The front and rear upper clamp beams of a transformer each need a top plate, 240 a year in all. One pattern should do for both; the rear one is turned end for end.

Zero is the back edge at mid-length. The web below is 14 mm thick, flush with the back edge and 1710 mm long. The ribs under the plate reach out 87 mm, those near its ends 58 mm.

M12 bolts are needed at these points (outward, along): switch saddles at 41, ±433; lead cleats at 52, ±50; earth at 52, −125.

A lifting lug, 12 mm thick and 110 mm long, is welded on at ±605 mm, its middle 31 mm out. It pulls up with 10.3 kN, toward the core with 1.7 kN and toward mid-length with 5.7 kN, the latter two 65 mm above the plate.

When the crane lowers the assembly, each end passes a tank pad whose face lies at 45° through the point 99 out, 850 along. Keep at least 25 mm from it, as the load swings.

The pads decide the shape of the ends. A plate 87 mm wide and 1710 mm long with square corners would pass them by about 5 mm. Each outer corner is therefore cut back 47 mm across and 75 mm along, which opens the gap to more than 35 mm. Radii of 30 mm at both ends of the cut leave nothing sharp to catch.

The thickness follows from the lug, which stands outside the web and bends the plate over it. The moment is 10.3 × 17 + 1.7 × 70 = 294 N m. Spread evenly over the lug's 110 mm length, that would be 294,000 / 1833 = 160 MPa in 10 mm of plate. But the pull toward mid-length tips the lug with 5.7 × 70 = 399 N m, and so shifts the lift 399 / 10.3 = 39 mm toward the lug's outer end. The lift then bears on about 32 mm of lug, which spreads to 66 mm of plate at the web: 175,000 / 1100 + 119,000 / 1833 = 224 MPa. S355 yields at just over one and a half times that, even without help from the ribs.

All five bolt holes are 13.5 mm. Each plate carries the full set, so front and rear are the same piece and the front one's two cleat holes stay empty. It is cut flat from plate with its holes.

The model, in OpenSCAD:

```openscad
// Top flange.

$fn = 96;

BEAM_L = 1710;
FLANGE_T = 10;
WEB_X = 145;  // back of the web
FLANGE_X = 232;  // edge of the flanges
FLANGE_CUT = [47, 75];  // taken off each corner, across and along
FLANGE_CORNER = 30;  // the radius at both ends of that cut
BOLT_X = 197;  // line of the earth and cleat bolts
CLEAR = 13.5;  // holes for M12 screws
EARTH_Y = -125;
TOP_BOLT_Y = [-50, 50];
SADDLE_BOLT = [186, 433];

eps = 0.01;

module outline() {
    width = FLANGE_X - WEB_X;
    end = BEAM_L / 2;
    back = -2 * FLANGE_CORNER;  // the rounded back corners fall outside the flange

    intersection() {
        offset(r = FLANGE_CORNER) offset(delta = -FLANGE_CORNER)
            polygon([
                [back, -end],
                [width - FLANGE_CUT[0], -end],
                [width, -end + FLANGE_CUT[1]],
                [width, end - FLANGE_CUT[1]],
                [width - FLANGE_CUT[0], end],
                [back, end]
            ]);
        translate([0, -end - 1]) square([width + 1, BEAM_L + 2]);
    }
}

// Its back edge lies on x = 0; holes: distance from the core's middle, y.
module flange(holes = []) {
    difference() {
        linear_extrude(FLANGE_T) outline();
        for (h = holes)
            translate([h[0] - WEB_X, h[1], -eps])
                cylinder(d = CLEAR, h = FLANGE_T + 2 * eps);
    }
}

x = SADDLE_BOLT[0];
y = SADDLE_BOLT[1];

flange([
    [x, -y],
    [x, y],
    [BOLT_X, EARTH_Y],
    for (along = TOP_BOLT_Y) [BOLT_X, along]
]);
```
